The housing holds the poles of a sheet gripper and guides its sliding magnets. Heights count from the sole of the unloaded pad: five steel strips stand with their shoulders at 4 mm, three of them 2.5 mm thick and 23 mm long at 0 and ±5.625 mm, two 1.5 mm thick and 18.5 mm long at ±10.75 mm, with a 1.5 mm cross pin at 2.45 mm; a carrier 23.5 x 17.9 mm slides above them, its magnets coming down to 4.2 mm; a snap-on pad has its rim at 7 mm and two lips reaching 1.2 mm inward between 4 and 7 mm; and a body 30 mm square joins at 22.5 mm with M2.5 x 12 screws at ±11.8 mm, 2 mm dowels at ±12.5 mm and a 1.2 mm foam gasket. It takes 167 N of pull and 49 N of shear among steel dust; 800 are needed yearly.

A steel housing would short the poles, so this is 6061-T6, milled from 35 mm square bar in two set-ups, cross-drilled in a jig and anodised.

- The pocket is 23.8 x 18.2 mm, which gives the carrier 0.15 mm a side. Its 3.1 mm corners suit a 6 mm cutter.
- The strip slots have 0.2 mm of play for sheet tolerance and glue. They open into the pocket, and their roofs at both ends stop the strips when the tool lands on a sheet.
- The bonded flanks total about 520 mm², so 167 N shears the glue at 0.3 MPa. The pin is a second lock.
- The nose is notched at its corners, so that the screws pass from below. Their heads sink 7.5 mm, which leaves 8 mm to clamp.
- Two slots 1.3 mm deep catch the pad's lips. A 1 mm hole vents the pocket into one of them, under the pad.
- A 0.8 mm recess squeezes the gasket by a third.

The part in build123d (millimetres):

```python
"""Lower housing."""

import math
from build123d import *

WIDTH = 30
HALF = WIDTH / 2
PAD_H = 7
HOUSING_H = 15.5
BODY_Z = PAD_H + HOUSING_H
CORNER = 1
POINT = 118  # of a twist drill
MOUTH = 0.25  # chamfer at the mouth of a hole
EDGE = 0.3  # broken edges and lead-ins
GLUE = 0.1  # a bond line
SCREW_AT = 11.8
SCREWS = [(i * SCREW_AT, j * SCREW_AT) for i, j in ((-1, -1), (1, -1), (1, 1), (-1, 1))]
SCREW_GRIP = 8
SCREW_HOLE = 2.8
SCREW_SINK = 4.8
DOWEL_SEAT_DEPTH = 4.8
DOWEL_Y = 12.5
DOWELS = [(0, -DOWEL_Y), (0, DOWEL_Y)]
DOWEL_HOLE = 2.02  # a slip fit, blind at both ends
FOOTPRINT = 23
INNER_T = 2.5
OUTER_T = 1.5  # it carries one magnet's flux, the inner ones two
POLE_GAP = (FOOTPRINT - 3 * INNER_T - 2 * OUTER_T) / 4
PITCH = INNER_T + POLE_GAP
INNER_POLES = [-PITCH, 0, PITCH]
OUTER_POLES = [side * (FOOTPRINT - OUTER_T) / 2 for side in (-1, 1)]
STRIP_SHOULDER = 4  # seats on the roof of its slot
STRIP_PLAY = 0.2  # takes sheet that is 8% over
PIN_Z = 2.45
PIN_HOLE = 1.6
NOSE_X = 26
NOSE_Z = 1
NOSE_NOTCH = 9.3
NOSE_NOTCH_R = 2.1
POCKET = (23.8, 18.2)
POCKET_R = 3.1
POCKET_FLOOR = STRIP_SHOULDER - GLUE
COVER_SLOT_Z = STRIP_SHOULDER
COVER_SLOT_W = PAD_H - COVER_SLOT_Z
COVER_SLOT_DEPTH = 1.3
VENT = 1
GASKET_SEAT = 0.8  # squeezes the foam by a third
GASKET_REACH = 14.1
SCREW_LAND = 1.9
GASKET_SEAT_R = 2.1
UP = (Align.CENTER, Align.CENTER, Align.MIN)


def point(d):
    """Length of a twist drill's point."""
    return d / 2 / math.tan(math.radians(POINT / 2))


def hole(d, depth, thread=None, flat=False, mouth=MOUTH):
    """A blind hole down from z = 0; thread is (major diameter, depth)."""
    r = (thread[0] if thread else d) / 2
    top = [(r + mouth, 0), (r, -mouth)] if mouth else [(r, 0)]
    step = [(r, -thread[1]), (d / 2, -thread[1])] if thread else []
    with BuildPart(mode=Mode.PRIVATE) as cutter:
        with BuildSketch(Plane.XZ):
            Polygon((0, 0), (0, -depth - (0 if flat else point(d))), (d / 2, -depth), *step[::-1], *top[::-1], align=None)
        revolve(axis=Axis.Z)
    return cutter.part


def square(corner):
    """The tool's section with chamfered corners, clockwise from the front left."""
    a, b = HALF, HALF - corner
    return [(-b, -a), (-a, -b), (-a, b), (-b, a), (b, a), (a, b), (a, -b), (b, -a)]


def cross(reach, arm, inner_r, outer_r):
    """A cross as (x, y, radius) corners, anticlockwise; reach and arm are (x, y)."""
    quarter = [(reach[0], arm[1], outer_r), (*arm, inner_r), (arm[0], reach[1], outer_r)]
    return [(i * x, j * y, r) for i, j in ((1, 1), (-1, 1), (-1, -1), (1, -1)) for x, y, r in quarter[:: i * j]]


def gasket_outline(play=0):
    """Between the four lands that the screws clamp."""
    reach, arm = GASKET_REACH - play, SCREW_AT - SCREW_LAND - play
    return cross((reach, reach), (arm, arm), SCREW_LAND + play, GASKET_SEAT_R - play)


def nose_outline(play=0):
    """Its corners are notched to let the screws pass."""
    return cross((NOSE_X / 2 + play, FOOTPRINT / 2 + play), (NOSE_NOTCH + play, NOSE_NOTCH + play), NOSE_NOTCH_R - play, 0)


def rounded(corners):
    with BuildSketch(mode=Mode.PRIVATE) as outline:
        Polygon(*[c[:2] for c in corners], align=None)
        for x, y, r in corners:
            if r:
                fillet(outline.vertices().sort_by_distance((x, y, 0))[0], r)
    return outline.sketch


nose, gasket_seat = rounded(nose_outline()), rounded(gasket_outline())
dowel_hole = hole(DOWEL_HOLE, DOWEL_SEAT_DEPTH)
with BuildPart() as housing:
    # The nose, with a lead-in for the pad and notches for the screws
    with Locations((0, 0, NOSE_Z)):
        Box(NOSE_X, FOOTPRINT, PAD_H - NOSE_Z, align=UP)
    chamfer(housing.edges().group_by(Axis.Z)[0], EDGE)
    with BuildSketch():
        add(nose)
    extrude(amount=PAD_H, mode=Mode.INTERSECT)
    with BuildSketch(Plane.XY.offset(PAD_H)):
        Polygon(*square(CORNER)[::-1], align=None)
    extrude(amount=HOUSING_H)
    chamfer(housing.faces().filter_by(Axis.Z).sort_by(Axis.Z)[1].outer_wire().edges(), EDGE)
    # The gasket's seat, and the pocket in which the pack slides
    with BuildSketch(Plane.XY.offset(BODY_Z)):
        add(gasket_seat)
    extrude(amount=-GASKET_SEAT, mode=Mode.SUBTRACT)
    with BuildSketch(Plane.XY.offset(POCKET_FLOOR)):
        RectangleRounded(*POCKET, POCKET_R)
    extrude(amount=BODY_Z, mode=Mode.SUBTRACT)
    chamfer(housing.faces().filter_by(Axis.Z).group_by(Axis.Z)[-2][0].inner_wires()[0].edges(), EDGE)
    # Slots for the pole strips, each with a lead-in, and their cross pin
    for places, thickness in ((INNER_POLES, INNER_T), (OUTER_POLES, OUTER_T)):
        width = thickness + STRIP_PLAY
        with BuildSketch(Plane.XZ), Locations(*[(x, NOSE_Z) for x in places]):
            Rectangle(width, STRIP_SHOULDER - NOSE_Z, align=UP[1:])
            Trapezoid(width + 2 * EDGE, EDGE, 45, align=UP[1:])
        extrude(amount=HALF, both=True, mode=Mode.SUBTRACT)
    with Locations((0, 0, PIN_Z)):
        Cylinder(PIN_HOLE / 2, WIDTH, rotation=(0, 90, 0), mode=Mode.SUBTRACT)
    # Two slots for the pad's lips; the pocket vents into the rear one
    with Locations((0, -FOOTPRINT / 2, COVER_SLOT_Z), (0, FOOTPRINT / 2, COVER_SLOT_Z)):
        Box(WIDTH, 2 * COVER_SLOT_DEPTH, COVER_SLOT_W, align=UP, mode=Mode.SUBTRACT)
    with Locations((PITCH / 2, 0, COVER_SLOT_Z + COVER_SLOT_W / 2)):
        Cylinder(VENT / 2, HALF, rotation=(-90, 0, 0), align=UP, mode=Mode.SUBTRACT)
    with Locations(Plane.XY.offset(PAD_H).reverse()), Locations(*SCREWS):
        CounterBoreHole(SCREW_HOLE / 2, SCREW_SINK / 2, HOUSING_H - SCREW_GRIP)
    with Locations((0, 0, BODY_Z - GASKET_SEAT)), Locations(*DOWELS):
        add(dowel_hole, mode=Mode.SUBTRACT)

result = housing.part
```
